A depth camera low on a robot's chest watches the floor about 0.9 m ahead, from 1.04 m up. This part fills the opening in the chest cover, holds the camera and keeps it out of sight. Datum: midway between the hip roll axes, y back, z up.

- The opening runs from z = 36 to 80, 74 mm wide at the bottom and 82 at the top, with corner radii of 12 and 5. The cover's outer skin is at y = −108 at the bottom and −113 at the top, nearly flat across.
- The camera is 79 × 19 × 16 deep and weighs 50 g. Three lens noses, 8.6 mm across and 2.4 high, stand at −32, 8 and 32 mm from its middle.
- The trunk's structure begins at y = −66; camera and part must stay ahead of it. From z = 97 up, a contactor 38 mm wide reaches forward to y = −87; they must clear that too.

There is no other load. It shows, so it must match the painted cover. 100 a year.

The camera has to look about 50° down: 1.04 m / tan 50° = 0.87 m. A window flush with the chest would show it, so I make a recess and put the camera behind its roof. That hides its body, but not its lenses: an eye 1.6 m up and more than about 0.8 m away would still see them in their holes. To hide these too, the part's front runs on down from the top edge as a lip 2 mm thick, to z = 64, level with the bottom of the noses. Its lower edge then lies about 11 mm ahead of the middle of the noses and 2.6 mm under it, which leaves the camera about 36° above its line of sight; depth cameras commonly see about 30° there.

The floor of the recess slopes in from the bottom edge, and the roof slopes back out to the top edge. They meet some 20 mm behind the skin. The roof is square to the line of sight, so the camera is simply bonded flat to its inner face. It is 2.5 to 3 mm thick, so the noses stay inside their 9 mm holes. The camera's back reaches y = −78 and z = 87, some 12 mm short of both the structure and the contactor.

The side walls crop the view. In an opening 74 to 82 mm wide, they stand 4.5 mm beside the axes of the outer lenses where it leaves the recess, 17.5 mm ahead of the noses, which leaves these about 14° outward. Where the line of sight meets the floor, both then see a strip only 0.76 m wide. Depth cameras commonly see about 40° to each side, which takes 17.5 mm × tan 40° = 14.7 mm. So I ask the cover's designer to make the opening 10 mm wider on each side, 94 mm at the bottom and 102 at the top, with the same corner radii, and the part is drawn to suit. The cover has room, as its front runs to 76 mm on each side of the middle. The walls now stand 14.5 mm beside the axes. The skin curves back a little toward them, so the view leaves the recess there 16.4 mm ahead of the noses, and 40° takes 16.4 mm × tan 40° = 13.8 mm. On the floor both lenses see a strip 2.2 m wide. This clears the view at the line of sight and above. Below it the walls still crop the corners, and the recess's bottom edge ends the view 19° down, where it meets the floor 0.4 m ahead.

The side walls are 1.9 mm, and their front edges follow the chest's skin. A gap of 0.1 mm all round takes the adhesive that holds the part in the cover. A print of this size can come out 0.3 mm too wide, and the two gaps leave only 0.2 mm, so the edge is sanded until the part slides into its own cover, and masked when it is painted.

Sloping walls and slanted holes in one small piece suit printing in PA12, painted like its neighbours.

CAD program (build123d, mm):

```python
"""Apron bezel. The recess in the apron: a sloping floor, under a roof and behind a lip that hide the camera."""

import functools
import math
from build123d import *

SHOULDER_Y = -8
TOP = Plane.XY  # sketch in x, y; levels are z
SIDE = Plane.YZ  # sketch in y, z; levels are x
FRONT = Plane.XZ  # sketch in x, z; levels are -y
CUT, KEEP = Mode.SUBTRACT, Mode.INTERSECT
FAR = 600


def sin(a):
    return math.sin(math.radians(a))


def cos(a):
    return math.cos(math.radians(a))


def polar(r, a, at=(0, 0)):
    return (at[0] + r * cos(a), at[1] + r * sin(a))


def both(points):
    """The points and their mirror images in the second axis."""
    return [*points, *[(-p[0], *p[1:]) for p in reversed(points) if p[0]]]


def belt(*wheels):
    """The face inside a belt laid anticlockwise round wheels (u, v, r); a negative r is a hollow, and 0 a sharp corner."""
    spans = []
    for (u, v, r), (p, q, s) in zip(wheels, wheels[1:] + wheels[:1]):
        out = math.degrees(math.atan2(q - v, p - u) - math.acos((r - s) / math.hypot(p - u, q - v)))
        spans.append((polar(r, out, (u, v)), polar(s, out, (p, q)), out))
    edges = []
    for (u, v, r), (_, start, a), (end, onward, b) in zip(wheels, spans[-1:] + spans[:-1], spans):
        if r:
            sweep = (b - a) % 360 if r > 0 else -((a - b) % 360)
            edges.append(Edge.make_three_point_arc(start, polar(r, a + sweep / 2, (u, v)), end))
        if math.dist(end, onward) > 1e-6:
            edges.append(Edge.make_line(end, onward))
    return Face(Wire(edges))


def outline(*points, r=0):
    """The face inside a polygon; its corners are rounded by r, or by a point's third number."""
    if sum(a[0] * b[1] - a[1] * b[0] for a, b in zip(points, points[1:] + points[:1])) < 0:
        points = points[::-1]
    wheels = []
    for a, b, c in zip(points[-1:] + points[:-1], points, points[1:] + points[:1]):
        before, after = (Vector(a[:2]) - Vector(b[:2])).normalized(), (Vector(c[:2]) - Vector(b[:2])).normalized()
        radius, turn = b[2] if len(b) > 2 else r, after.cross(before).Z
        centre = Vector(b[:2]) + (before + after) * (radius / abs(turn) if radius else 0)
        wheels.append((centre.X, centre.Y, math.copysign(radius, turn)))
    return belt(*wheels)


def disc(diameter, at=(0, 0)):
    return Pos(*at) * Face(Wire.make_circle(diameter / 2))


def prism(plane, face, start, end):
    return Solid.extrude(plane.offset(start) * face, plane.z_dir * (end - start))


def pad(plane, faces, start=-FAR, end=FAR, mode=Mode.ADD):
    """Extrudes sketches between two levels."""
    faces = faces if isinstance(faces, list) else [faces]
    extrude([plane.offset(start) * f for f in faces], amount=abs(end - start), dir=plane.z_dir * (end - start), mode=mode)


def pocket(plane, faces, start=-FAR, end=FAR):
    pad(plane, faces, start, end, CUT)


def trim(plane, face, start=-FAR, end=FAR):
    pad(plane, face, start, end, KEEP)


def holes(plane, diameter, places, start=-FAR, end=FAR):
    pocket(plane, [disc(diameter, p) for p in places], start, end)


def eased(points, ease, level=0):
    """A closed outline whose corners are blended over the share ease of their sides."""
    spots, edges = [Vector(u, v, level) for u, v in points], []
    for k, b in enumerate(spots):
        a, c, here, there = spots[k - 1], spots[(k + 1) % len(spots)], ease[k], ease[(k + 1) % len(spots)]
        if here:
            edges.append(Edge.make_bezier(b + (a - b) * here, b, b + (c - b) * here))
        if here + there < 0.999:
            edges.append(Edge.make_line(b + (c - b) * here, c + (b - c) * there))
    return Wire(edges)


def even(rows, count):
    """Rows at even steps, on curves that pass through the given ones and never overshoot them."""
    steps = [math.hypot(b[0] - a[0], max(abs(v - u) for u, v in zip(a[1:], b[1:]))) for a, b in zip(rows, rows[1:])]
    rates = [[(v - u) / h for u, v in zip(a, b)] for a, b, h in zip(rows, rows[1:], steps)]
    slopes = [rates[0], *([2 * p * q / (p + q) if p * q > 0 else 0 for p, q in zip(a, b)] for a, b in zip(rates, rates[1:])), rates[-1]]
    out = []
    for i in range(count):
        s, k = i * sum(steps) / (count - 1), 0
        while k < len(steps) - 1 and s > steps[k]:
            s, k = s - steps[k], k + 1
        t, h = s / steps[k], steps[k]
        out.append([(1 + 2 * t) * (1 - t) ** 2 * a + t * (1 - t) ** 2 * h * p + t * t * (3 - 2 * t) * b + t * t * (t - 1) * h * q
                    for a, b, p, q in zip(rows[k], rows[k + 1], slopes[k], slopes[k + 1])])
    return out


def inset(points, widths):
    """An anticlockwise polygon with each side moved in by its width."""
    ways = [(Vector(b) - Vector(a)).normalized() for a, b in zip(points, points[1:] + points[:1])]
    moved = [Vector(p) + (ways[k] * widths[k - 1] - ways[k - 1] * widths[k]) / ways[k - 1].cross(ways[k]).Z for k, p in enumerate(points)]
    return [(p.X, p.Y) for p in moved]


def hull(rows, half, ease, wall=0, count=10, plane=TOP, shut=(False, False)):
    """A symmetric loft. Each row is a level and the sizes from which half() gives the corners of one side, front to back.
    With wall it is the room inside, which runs past each end that isn't shut."""
    rows = even(rows, count)
    ease = [f for _, f in both([(p[0], f) for p, f in zip(half(*rows[0][1:]), ease)])]
    rings = [(row[0], both(half(*row[1:]))) for row in rows]
    sections = []
    for k, (level, points) in enumerate(rings):
        if wall:
            (low, under), (high, over) = rings[max(k - 1, 0)], rings[min(k + 1, count - 1)]
            slopes = []
            for i in range(len(points)):
                j = (i + 1) % len(points)
                shift = (Vector(over[i]) + Vector(over[j]) - Vector(under[i]) - Vector(under[j])) / 2
                slopes.append(shift.cross((Vector(points[j]) - Vector(points[i])).normalized()).Z / (high - low))
            rise = wall * slopes[0] / math.hypot(1, slopes[0])
            if k in (0, count - 1):
                inward = 1 if k == 0 else -1
                rise = inward * wall if shut[k > 0] else (-inward * 0.5 if abs(slopes[0]) < 1.5 else rise)
            level, points = level + rise, inset(points, [wall * math.hypot(1, s) - s * rise for s in slopes])
        sections.append(plane * eased(points, ease, level))
    return Solid.make_loft(sections)


def only_largest(part):
    """Drops the crumbs that trimming leaves beside a shell."""
    return max(part.solids(), key=lambda solid: solid.volume)


PARTING = SHOULDER_Y  # chest and back meet here
FLANK_DRAFT = 4
CHEST = [(-20, -99, 72, -58, 148), (40, -108, 76, -64, 152), (110, -116, 78, -68, 154), (190, -123, 80, -72, 156), (260, -129, 84, -76, 165), (320, -131, 94, -82, 172),
         (365, -128, 118, -90, 170), (410, -113, 126, -84, 166), (450, -85, 124, -60, 162), (470, -54, 122, -34, 160), (478, -20, 120, -2, 159), (480, 14, 120, 32, 159)]
APRON_WINDOW = (51, 36, 80)  # half width, bottom, top; the outer lenses see 40° outward past its sides
LIP, LIP_END = 2, 64  # its thickness, and its lower edge, level with the bottom of the camera's noses


def flank(half, y, way):
    return (half + way * (y - PARTING) * math.tan(math.radians(FLANK_DRAFT)), y)


@functools.cache
def chest_hull(wall=0):
    return hull(CHEST, lambda front, panel, side, half: [(0, front - 2), (panel, front + 4), flank(half, side, 1), flank(half, 80, 1)], (0.5, 0.1, 0.22, 0), wall, 22)


def apron_window(grow=0):
    half, bottom, top = APRON_WINDOW
    return outline((-half + 4 - grow, bottom - grow, 12 + grow), (half - 4 + grow, bottom - grow, 12 + grow), (half + grow, top + grow, 5 + grow), (-half - grow, top + grow, 5 + grow))


BROW_LENSES = [(-32, 0), (8, 0), (32, 0)]


def bezel_roof():
    """The inner face of the roof, where the camera is bonded."""
    (y0, z0), (y1, z1) = (-86, 60), (-111, APRON_WINDOW[2] + 1)
    return Plane((0, (y0 + y1) / 2 + 2.5, (z0 + z1) / 2 - 2.1), x_dir=(1, 0, 0), z_dir=(0, z0 - z1, y1 - y0))


_, bottom, top = APRON_WINDOW
side = outline((-130, 20), (-109, bottom), (-90, 60), (-114.5, top), (-130, top))
# what the recess leaves standing ahead of the lenses; it follows the chest's skin
lip = prism(SIDE, outline((-140, LIP_END), (-95, LIP_END), (-95, 90), (-140, 90)), -60, 60).cut(Pos(0, LIP, 0) * chest_hull())
with BuildPart() as p:
    pad(FRONT, apron_window(-0.1), 82, 130)
    add(chest_hull(), mode=KEEP)
    add(prism(FRONT, apron_window(-2), 0, FAR).cut(lip) & prism(SIDE, side, -FAR, FAR), mode=CUT)
    trim(SIDE, outline((-130, 20), (-104, bottom - 1), (-86, 60), (-111, top + 1), (-130, top + 1)))
    holes(bezel_roof(), 9, BROW_LENSES, -8, 4)

result = only_largest(p.part)
```
